Two of these members form the long sides of a crane-hung vacuum lifter for glass, so 400 are needed a year. Take the member's centre as datum, y along it, x towards the other member and z away from the glass. Two cross tubes, 60 mm square and closed by caps 4 mm inside their ends, are welded to its +x face at y = ±217, and 32 mm handle tubes to its top at the same y. Cup units hang at y = ±340 on pivots along x through z = 0, in bushes of 22 mm with 3 mm flanges, between cheeks 67.2 mm apart. Each unit's plate must strike the underside as its stop, 98 mm beyond the pivot and 30 mm below the datum. On one member a crane lug pulls at the middle of the -x face with 4.4 kN, 15 degrees off x, against 981 N at each pivot and about 1.2 kN at each cross tube, the lifter's own weight included. It works outdoors.

The fork leaves 67.2 - 2 x 3 = 61.2 mm, and the stop fixes the underside, so 60 mm square tube fits both. I take S235 with a 4 mm wall. The pulls bend the middle with 981 x 340 + 1,200 x 217 = 594 N·m, which is 40 MPa over a modulus of 14,900 mm³, or about 49 MPa with the pull 15 degrees off x.

The tube is sawn to 890 mm. That puts its ends 105 mm beyond the pivots, just past the point where the cup plate strikes.

Each pivot has a 22 mm hole through both side walls, with a 0.5 mm lead-in for pressing the bushes. The seats are finished in line after the frame is welded, since the heat moves them. Vents of 4 mm at y = ±217, in the top and the +x face, let the air out from under the handles and from behind the closed cross tubes during welding. The ends stay open.

The model, in CadQuery:

```python
"""Beam. The cross tubes meet its +x side."""

import cadquery as cq

TUBE, TUBE_R = 60, 6
TUBE_WALL = 4
BEAM_L = 890
CUP_Y = 340
CROSS_Y = 217
VENT_D = 4  # lets the air out of the handles and from behind the cross tubes' caps while they are welded
BUSH_D = 22
BUSH_LEAD = 0.5

bore = (
    cq.Workplane("XY")
    .box(TUBE - 2 * TUBE_WALL, BEAM_L, TUBE - 2 * TUBE_WALL)
    .edges("|Y")
    .fillet(TUBE_R - TUBE_WALL)
)
beam = cq.Workplane("XY").box(TUBE, BEAM_L, TUBE).edges("|Y").fillet(TUBE_R).cut(bore)

for side in ("<X", ">X"):
    beam = (
        beam.faces(side)
        .workplane(origin=(0, 0, 0))
        .pushPoints([(-CUP_Y, 0), (CUP_Y, 0)])
        .cskHole(BUSH_D, BUSH_D + 2 * BUSH_LEAD, 90, depth=TUBE / 2)  # H7, for the bushes
    )

for plane, points in (
    ("XY", [(0, -CROSS_Y), (0, CROSS_Y)]),
    ("YZ", [(-CROSS_Y, 0), (CROSS_Y, 0)]),
):
    beam = beam.cut(cq.Workplane(plane).pushPoints(points).circle(VENT_D / 2).extrude(TUBE))

result = beam
```
